This cover closes the front of a 5 kg underwater inspection drone, carries its lights and takes the blow when it meets a wall at 1.5 m/s. Take the middle of its rear edge as datum, on the plane where the two body shells meet. That edge follows a 200 mm radius in plan, and the body there is about 260 mm wide and 80 mm high. The shells offer four slots 2.4 mm high, just below the datum plane, each crossed by an upright M3 screw: 31 mm out and 11 mm back, and 115 mm out and 44 mm back. Two lamps of 31.5 mm seat 95 mm out, 34 mm back and 7 mm up; two lasers of 21 mm seat 60 mm out and 3 mm up. All four face forward on 10 mm threaded necks, with a 2 mm locating pin 7.75 mm below centre. A 52 x 25 mm camera frame stands 28 to 33 mm ahead, and the 21.5 mm lens ring in it reaches to 36.9 mm. The space behind must flood. 1,000 are needed a year.

Impact, salt water and a shape that curves both ways point to PC-ABS, injection moulded with a 2.4 mm wall. The cups for lamps and lasers, the camera opening and the flooding slots all face forward and widen that way, so one straight mould opening forms them. Only the screw holes in the tabs are drilled.

Each lamp sits in a cup with 0.2 mm of room round it, on a floor with a 10.2 mm hole for its neck and a 2.2 mm hole for its pin. The camera opening leaves 0.25 mm round the frame and flares ahead of it, to keep the cover's edge out of a wide view. Two lips, 36 mm wide, carry the flare on above and below the camera and stand 5 mm ahead of the lens ring, to meet a wall before it does. The bare skin's rim leads the ring by only 0.2 mm above the camera and lies 0.3 mm behind it below, so that without the lips the ring meets the wall almost at once. They are 2 mm thick at their edges and narrow forward on the outside, so the same mould opening frees them; the lower one is hollowed from behind to limit sink marks. Before the cover is made, a blow at 1.5 m/s must show that the ring then stays clear of the wall.

Four flat tabs reach back into the shells' slots. They are about 2.3 mm thick at the screws, and their tips taper over 2 mm so that all four find their slots together. Seven slots, 3 mm wide at 7 mm pitch, let water in below the camera.

The part in CadQuery (millimetres):

```python
"""Bow cover. x runs to starboard, y forward and z up; the brief's datum lies at x = 0, y = 150, z = 0."""

import math
import cadquery as cq

SIDES = (1, -1)
WALL = 2.4
STERN_Y, WAIST_Y, BOW_Y = -181.5, 10, 191
BODY_HALF, BODY_HIGH = 98, 59.5
SECTION_N, STERN_N, BOW_N = 2.2, 2.05, 2.7  # how full the body is across and in plan: 2 is an ellipse
BACK_N, BELLY_N = (1.85, 2.1), (2.05, 2.2)  # and from the side, aft and forward
RIDGE_W, SEAM_LEAN = 8, 2
BOW_SEAM_Y, BOW_SEAM_R = 150, 200  # the bow cover's edge, an arc in plan
SHOULDER = [
    (-182, 0, 0.64, 0, 0.54, 0.70, 0, 0.54, 0),
    (-160, 0, 0.64, 0, 0.54, 0.70, 0, 0.54, 0),
    (-146, 0, 0.64, 0, 0.54, 0.70, 0, 0.54, 3),
    (-130, 0, 0.64, 0, 0.54, 0.70, 0, 0.54, 7),
    (-112, 0, 0.64, 0, 0.54, 0.70, 0, 0.54, 4),
    (-92, 0, 0.64, 0, 0.54, 0.70, 0, 0.54, 0),
    (-74, 0, 0.64, 0, 0.54, 0.70, 0, 0.54, 0),
    (-58, 4, 0.64, 0, 0.48, 0.70, 0, 0.50, 4),
    (-40, 8, 0.64, 0, 0.46, 0.70, 0, 0.46, 5),
    (-20, 9, 0.64, 0, 0.46, 0.70, 0, 0.46, 4),
    (-4, 10, 0.65, 0, 0.42, 0.72, 0, 0.44, 0),
    (12, 18, 0.67, 3, 0.40, 0.76, 6, 0.44, 0),
    (28, 29, 0.69, 14, 0.44, 0.79, 18, 0.52, 0),
    (46, 35, 0.70, 22, 0.48, 0.80, 26, 0.56, 0),
    (70, 38, 0.70, 24, 0.52, 0.80, 28, 0.58, 0),
    (100, 39, 0.72, 26, 0.60, 0.82, 29, 0.50, 0),
    (120, 36, 0.73, 30, 0.72, 0.85, 30, 0.42, 0),
    (137, 30, 0.745, 31, 0.78, 0.87, 28, 0.38, 0),
    (150, 24, 0.76, 30, 0.78, 0.87, 23, 0.38, 0),
    (161, 17, 0.78, 26, 0.72, 0.85, 15, 0.42, 0),
    (172, 7, 0.80, 14, 0.62, 0.82, 6, 0.50, 0),
    (181, 0, 0.80, 0, 0.54, 0.80, 0, 0.54, 0),
    (192, 0, 0.80, 0, 0.54, 0.80, 0, 0.54, 0),
]
RIDGE = [(-182, 0.3, 0), (-112, 0.3, 0), (-85, 0.33, 1.4), (-45, 0.37, 2), (20, 0.41, 2.1), (80, 0.42, 2), (115, 0.42, 1.5), (142, 0.42, 0), (192, 0.42, 0)]  # y, place, height
STATIONS = 56
DRAFT, CORE_DRAFT = 1, 0.6
BOW_SCREWS = [(31, 139), (115, 106)]  # these also pass through the bow cover's tabs
TAB, TAB_LEAD_IN = 2.4, (2, 0.8)  # its tip tapers over 2 by 0.8 on each face
CLEAR_D = 3.2
SLOT_COUNT, SLOT_PITCH, SLOT_W, SLOT_L = 7, 7, 3, 8.5
BOW_SLOT_Z = -26
SLOT_ARC = 55
LAMP_AT, LASER_AT = (95, 116, 7), (60, 150, 3)  # floors of their cups
BEZEL_Y, BEZEL_W, BEZEL_H, BEZEL_T = 178, 52, 25, 5
LIP_Y, LIPS = 191.9, (36, 16.1, -20.7, 4)  # lips above and below the camera, 5 ahead of the lens ring: width between the outermost slots, top, bottom, corners
LAMP_D = 31.5
LASER_D = 21
NECK_D = 10
CLOCK_PIN = (2, 6, 7.75, 2)  # keeps a lamp or laser from turning in its cup: diameter, length, radius, height


def sin(degrees):
    return math.sin(math.radians(degrees))


def cos(degrees):
    return math.cos(math.radians(degrees))


def tan(degrees):
    return math.tan(math.radians(degrees))


def forward(x, y, z):
    return cq.Plane(origin=(x, y, z), xDir=(1, 0, 0), normal=(0, 1, 0))


def both(places):
    return [(s * x, *rest) for s in SIDES for x, *rest in places]


def turned(*points, at):
    profile = cq.Workplane("XZ").polyline(points).close()
    return profile.revolve(360, (0, 0, 0), (0, 1, 0)).val().moved(cq.Location(at))


def tapered(wires):
    return cq.Solid.makeLoft(wires, True)


def rounded(w, h, r, on):
    wire = cq.Workplane(on).rect(w, h).val()
    return wire.fillet2D(r, wire.Vertices())


def between(rows, y):
    """The sizes of a table at y, on curves that pass through its rows and never overshoot them."""
    k = min(max(sum(r[0] <= y for r in rows) - 1, 0), len(rows) - 2)
    h = rows[k + 1][0] - rows[k][0]
    t = (y - rows[k][0]) / h

    def slope(j, i):
        p, q = ((rows[n + 1][i] - rows[n][i]) / (rows[n + 1][0] - rows[n][0]) for n in (max(j - 1, 0), min(j, len(rows) - 2)))
        return 2 * p * q / (p + q) if p * q > 0 else 0

    return [(1 + 2 * t) * (1 - t) ** 2 * rows[k][i] + t * (1 - t) ** 2 * h * slope(k, i) + t * t * (3 - 2 * t) * rows[k + 1][i] + t * t * (t - 1) * h * slope(k + 1, i) for i in range(1, len(rows[0]))]


def skin_point(y, side, strip, t):
    """The skin at y, above (side 1) or below the seam, t of the way across a strip: 0 crown, 1 ridge, 2 flank, 3 shoulder."""
    u = (y - WAIST_Y) / ((BOW_Y if y > WAIST_Y else STERN_Y) - WAIST_Y)
    n, m = (STERN_N, BOW_N)[y > WAIST_Y], (BACK_N if side > 0 else BELLY_N)[y > WAIST_Y]
    a, b = BODY_HALF * (1 - u**n) ** (1 / n), BODY_HIGH * (1 - u**m) ** (1 / m)
    extra, *shape, swell = between(SHOULDER, y)
    crease, kink, full = shape[:3] if side > 0 else shape[3:]
    place, ridge = between(RIDGE, y)
    edges = [0, place - RIDGE_W / 2 / BODY_HALF, place + RIDGE_W / 2 / BODY_HALF, crease]
    crown = lambda f: b * (1 - abs(f) ** SECTION_N) ** (1 / SECTION_N)
    if strip < 3:
        f = edges[strip] + (edges[strip + 1] - edges[strip]) * t
        return cq.Vector(a * f, y, side * (crown(f) + (strip == 1) * ridge * sin(180 * t) ** 2))
    fall = math.degrees(math.atan((crown(crease - 0.001) - crown(crease + 0.001)) / (0.002 * a))) - kink
    start, end = cq.Vector(a * crease, 0, crown(crease)), cq.Vector(a + extra, 0, 0)
    high = start.z - (end.x - start.x) * tan(fall)
    corner = cq.Vector(end.x - high * tan(SEAM_LEAN), 0, high + high * tan(SEAM_LEAN) * tan(fall))
    p = start * (1 - t) ** 3 + (start + (corner - start) * full) * (3 * t * (1 - t) ** 2) + (end + (corner - end) * full) * (3 * t * t * (1 - t)) + end * t**3
    rise = (side > 0) * swell * sin(180 * t) ** 2
    return cq.Vector(p.x + rise * cos(35), y, side * (p.z + rise * sin(35)))


def skin_normal(y, side, strip, t):
    """Outward; the room inside doesn't follow the ridges."""
    if strip == 1:
        return (skin_normal(y, side, 0, 1) * (1 - t) + skin_normal(y, side, 2, 0) * t).normalized()
    return (skin_point(y, side, strip, t + 0.01) - skin_point(y, side, strip, t - 0.01)).cross(skin_point(y + 0.05, side, strip, t) - skin_point(y - 0.05, side, strip, t)).normalized() * side


def inner_point(y, side, strip, t, wall):
    """The same, a wall further in, and still at y."""
    if not wall:
        return skin_point(y, side, strip, t)
    outer = y
    for _ in range(4):
        normal = skin_normal(outer, side, strip, t)
        if (strip, t) in ((2, 1), (3, 0)):
            normal = (skin_normal(outer, side, 2, 1) + skin_normal(outer, side, 3, 0)).normalized()
        outer = y + wall * normal.y
    p = skin_point(outer, side, strip, t) - normal * wall
    return cq.Vector(p.x, y, p.z)


def skin_edges(y, side, wall=0.0):
    """Half of a section, from port to starboard."""
    steps = {0: 3, 1: 6, 2: 3, 3: 8}
    strips = [[inner_point(y, side, k, j / n, wall) for j in range(n + 1)] for k, n in steps.items() if not (wall and k == 1)]
    strips[-1][-1] = cq.Vector(inner_point(y, 1, 3, 1, wall).x, y, 0)
    if wall:
        strips = [[strips[0][0], strips[0][2], strips[1][0], strips[1][2], strips[1][3]], strips[2]]
    flip = lambda points: [cq.Vector(-p.x, p.y, p.z) for p in points[::-1]]
    runs = [flip(s) for s in strips[:0:-1]] + [flip(strips[0][1:]) + strips[0]] + strips[1:]
    return [cq.Edge.makeSpline(r, parameters=list(range(len(r)))) for r in runs]


def stations(y0, y1, count):
    """Places for sections, closer where the ends round off."""
    middle, half = (BOW_Y + STERN_Y) / 2, (BOW_Y - STERN_Y) / 2
    a, b = (math.asin((y - middle) / half * 0.995) for y in (y0, y1))
    return [middle + half / 0.995 * math.sin(a + (b - a) * k / (count - 1)) for k in range(count)]


def bow_body(wall=0.0):
    """The whole section, from behind the bow cover's edge to the nose."""
    return cq.Solid.makeLoft([cq.Wire.assembleEdges(skin_edges(y, 1, wall) + skin_edges(y, -1, wall)) for y in stations(96 + wall / 2, BOW_Y - 0.5 - wall * 1.3, STATIONS // 2)])


def bow_seam(gap):
    """All that lies behind the bow cover's edge."""
    r = BOW_SEAM_R + gap
    at = cq.Plane(origin=(0, BOW_SEAM_Y - BOW_SEAM_R, 0), xDir=(0, -1, 0), normal=(0, 0, 1))
    return turned((0, -90), (r + 90 * tan(DRAFT), -90), (r, 0), (r + 90 * tan(DRAFT), 90), (0, 90), at=at)


def slot_places(middle, way):
    return [(x, middle + way * x * x / (2 * SLOT_ARC)) for x in ((k - SLOT_COUNT // 2) * SLOT_PITCH for k in range(SLOT_COUNT))]


def slot(w, h, x, y, z, length):
    """Steel that opens a slot: w x h at its tip, wider toward its root."""
    return tapered([rounded(w + t, h + t, min(w, h) / 2 - 0.1 + t / 2, forward(x, y + u, z)) for u, t in ((0, -0.15), (length, length * tan(DRAFT)))])


def camera_window(y, w, top, bottom, bulge):
    """A section of the opening round the camera: straight above and below, curved at the ends."""
    middle = -(top + bottom) / 2
    return (
        cq.Workplane(forward(0, y, 0))
        .moveTo(w, -top)
        .threePointArc((w + bulge, middle), (w, -bottom))
        .lineTo(-w, -bottom)
        .threePointArc((-w - bulge, middle), (-w, -top))
        .close()
        .val()
    )


def camera_lips(wall=0.0):
    """A block that the camera opening parts into a lip above and a lip below; with a wall, the room inside it."""
    wide, top, bottom, r = LIPS
    return tapered([rounded(wide - 2 * wall + t, top - bottom - 2 * wall + t, r - wall, forward(0, y, (top + bottom) / 2)) for y, t in ((BEZEL_Y, 2 * (LIP_Y - BEZEL_Y) * tan(DRAFT)), (LIP_Y - wall, 0))])


def tab(x, y, wide, long):
    """A tongue of the bow cover that slides between two bosses."""

    def section(u, less=0):
        grow = 2 * (u * tan(CORE_DRAFT) - less)
        return cq.Workplane(forward(x, y + u, -TAB / 2)).rect(wide + grow, TAB - 0.06 + grow).val()

    return tapered([section(-5, TAB_LEAD_IN[1]), section(TAB_LEAD_IN[0] - 5), section(long)])


def bow_cover_form():
    """The room behind the cover, and the recesses in its face."""
    places = both([LAMP_AT]) + both([LASER_AT])
    lamps, lasers = [forward(*p) for p in both([LAMP_AT])], [forward(*p) for p in both([LASER_AT])]
    w, h, front, neck_hole = BEZEL_W / 2 + 0.25, BEZEL_H / 2 + 0.25, BEZEL_Y + BEZEL_T, NECK_D / 2 + 0.1
    tabs = [tab(s * x, y, wide, long) for s in SIDES for (x, y), wide, long in zip(BOW_SCREWS, (8, 11), (52, 36))]
    lamp_cups = [turned((0, -WALL), (LAMP_D / 2 + 2.4, -WALL), (LAMP_D / 2 + 3.2, 19), (LAMP_D / 2 + 6, 62), (0, 62), at=at) for at in lamps]
    laser_cups = [turned((0, -WALL), (LASER_D / 2 + 2.3, -WALL), (LASER_D / 2 + 2.7, 16), (LASER_D / 2 + 5, 40), (0, 40), at=at) for at in lasers]
    room = (
        cq.Workplane(obj=bow_body(WALL))
        .union(bow_seam(0.1))
        .union(camera_lips(WALL))
        .cut(cq.Workplane().newObject(lamp_cups))
        .cut(cq.Workplane().newObject(laser_cups))
        .cut(tapered([camera_window(BEZEL_Y + 1, w + 2.6, h + 2, -h - 2.6, 3), camera_window(BOW_Y + 2, w + 9, h + 3.6, -h - 9, 9)]))
        .cut(cq.Workplane().newObject(tabs))
    )
    recesses = [turned((0, -4), (neck_hole, -4), (neck_hole, 0), (LAMP_D / 2 + 0.2, 0), (LAMP_D / 2 + 1, 19), (LAMP_D / 2 + 3.8, 62), (0, 62), at=at) for at in lamps]
    recesses += [turned((0, -4), (neck_hole, -4), (neck_hole, 0), (LASER_D / 2 + 0.15, 0), (LASER_D / 2 + 0.5, 16), (LASER_D / 2 + 2.8, 40), (0, 40), at=at) for at in lasers]
    recesses += [cq.Workplane(forward(x, y - 4, z - CLOCK_PIN[2])).circle((CLOCK_PIN[0] + 0.2) / 2).extrude(5).val() for x, y, z in places]
    recesses += [tapered([camera_window(BEZEL_Y - 1, w, h, -h, 0.1), camera_window(front - 1.5, w + 0.1, h + 0.1, -h - 0.1, 0.2), camera_window(BOW_Y + 2, w + 7, h + 1.4, -h - 6.5, 13)])]
    recesses += [slot(SLOT_W, SLOT_L - 1, x, 156, z, 36) for x, z in slot_places(BOW_SLOT_Z, 0.4)]
    return room, cq.Workplane().newObject(recesses)


room, recesses = bow_cover_form()
screw_holes = cq.Workplane("XY", origin=(0, 0, -TAB - 1)).pushPoints(both(BOW_SCREWS)).circle(CLEAR_D / 2).extrude(TAB + 2)
cover = cq.Workplane(obj=bow_body()).union(camera_lips()).cut(room).cut(recesses).cut(screw_holes)

result = cover
```
